Design the driving gear for the forearm roll of a welding robot. It sits on a servo motor and turns a wheel of 72 teeth, module 1, 20° pressure angle, on an axis 58.5 mm away.

Measured from the motor's mounting face:
- the pilot stands 3 mm high
- the shaft is 14 mm thick and 30 long, with a key 5 wide that stands 2 above it
- the wheel's teeth lie between 64 and 76

The motor is mounted on a wall with a 50 mm opening, and it must come out for service with the gear still on it. Peak torque is 1.9 N m, speed up to 4000 rpm, both ways, in grease. It must not creep along the shaft. We build 300 robots a year, one gear in each.

The centre distance gives the tooth count: 2 × 58.5 − 72 = 45 teeth. Their tips are 47 mm across, so the gear passes the 50 mm opening with 1.5 mm all round.

The shaft ends at 30 but the wheel starts at 64, so the gear is one piece with a long hub, 30 mm thick, from 5 to 63. The teeth run from 63 to 77, 1 mm past the wheel on each side, which forgives small errors in depth.

Tooth load is light: 1.9 N m / 0.0225 m = 84 N. Unhardened 42CrMo4 carries that, and nothing distorts after hobbing.

The blank is turned, hobbed and then broached for the key. Beyond the shaft the bore opens to 22 mm. That takes weight off the overhang, and the broach cuts only 26 mm of length. An M5 set screw over the key, at 18, stops the gear from creeping.

The model, in build123d:

```python
"""J4 pinion."""

import math
from collections import namedtuple
from build123d import *

Z = Vector(0, 0, 1)
CUT, MIDDLE = Mode.SUBTRACT, [(0, 0)]
KEYS = {8: (3, 1.2), 10: (3, 1.2), 14: (5, 2), 19: (6, 2.5), 22: (6, 2.5)}  # parallel keys by shaft: width, height above the shaft
KEY_PLAY = 0.2


def polar(r, angle, centre=(0, 0)):
    return (centre[0] + r * math.cos(math.radians(angle)), centre[1] + r * math.sin(math.radians(angle)))


Servo = namedtuple("Servo", "frame length pilot pilot_h pcd m flange shaft shaft_l socket")
SERVO_60 = Servo(60, 92, 50, 3, 70, 5, 7, 14, 30, 10)
J4_TEETH = (45, 72)
J4_MODULE = 1
J4_PINION = dict(hub=30, start=5, teeth_from=63, end=77, screw=18, hollow=22)  # from the motor's face


def rod(plane, d, z0, z1, at=MIDDLE, mode=Mode.ADD):
    with Locations(*[plane.location * Pos(u, v, (z0 + z1) / 2) for u, v in at]):
        Cylinder(d / 2, abs(z1 - z0), mode=mode)


def block(x0, x1, y0, y1, z0, z1, mode=Mode.ADD):
    with Locations(((x0 + x1) / 2, (y0 + y1) / 2, (z0 + z1) / 2)):
        Box(x1 - x0, y1 - y0, z1 - z0, mode=mode)


def keyway(shaft, z0, z1):
    w, h = KEYS[shaft]
    block(0, shaft / 2 + h + KEY_PLAY, -w / 2, w / 2, z0, z1, CUT)


def gear_outline(teeth, module, shift=0, backlash=0.05):
    """Involute teeth of 20 degrees, one centred on +x."""
    pitch, alpha = teeth * module / 2, math.radians(20)
    base, root, tip = pitch * math.cos(alpha), pitch + (shift - 1.25) * module, pitch + (shift + 1) * module

    def half(r):
        a = math.acos(min(base / r, 1))
        return math.degrees((module * (math.pi / 2 + 2 * shift * math.tan(alpha)) - backlash) / (2 * pitch) + math.tan(alpha) - alpha - math.tan(a) + a)

    start = max(base, root)
    radii, edges = [start + (tip - start) * k for k in (0, 0.08, 0.25, 0.5, 0.75, 1)], []
    for k in range(teeth):
        a, step = 360 * k / teeth, 360 / teeth
        for way in (-1, 1):
            edges.append(Edge.make_spline([Vector(polar(r, a + way * half(r))) for r in radii]))
            if start > root:
                edges.append(Edge.make_line(polar(root, a + way * half(start)), polar(start, a + way * half(start))))
        edges.append(Edge.make_line(polar(tip, a - half(tip)), polar(tip, a + half(tip))))
        edges.append(Edge.make_line(polar(root, a + half(start)), polar(root, a + step - half(start))))
    return Face(Wire.combine(edges)[0])


p = J4_PINION
with BuildPart() as pinion:
    rod(Plane.XY, p["hub"], p["start"], p["teeth_from"])
    extrude(Plane.XY.offset(p["teeth_from"]) * gear_outline(J4_TEETH[0], J4_MODULE), amount=p["end"] - p["teeth_from"], dir=Z)
    Hole(SERVO_60.shaft / 2)
    rod(Plane.XY, p["hollow"], SERVO_60.shaft_l + 1, p["end"], mode=CUT)
    keyway(SERVO_60.shaft, 0, p["end"])
    rod(Plane.YZ, 5, 0, p["hub"], [(0, p["screw"])], CUT)

result = pinion.part
```
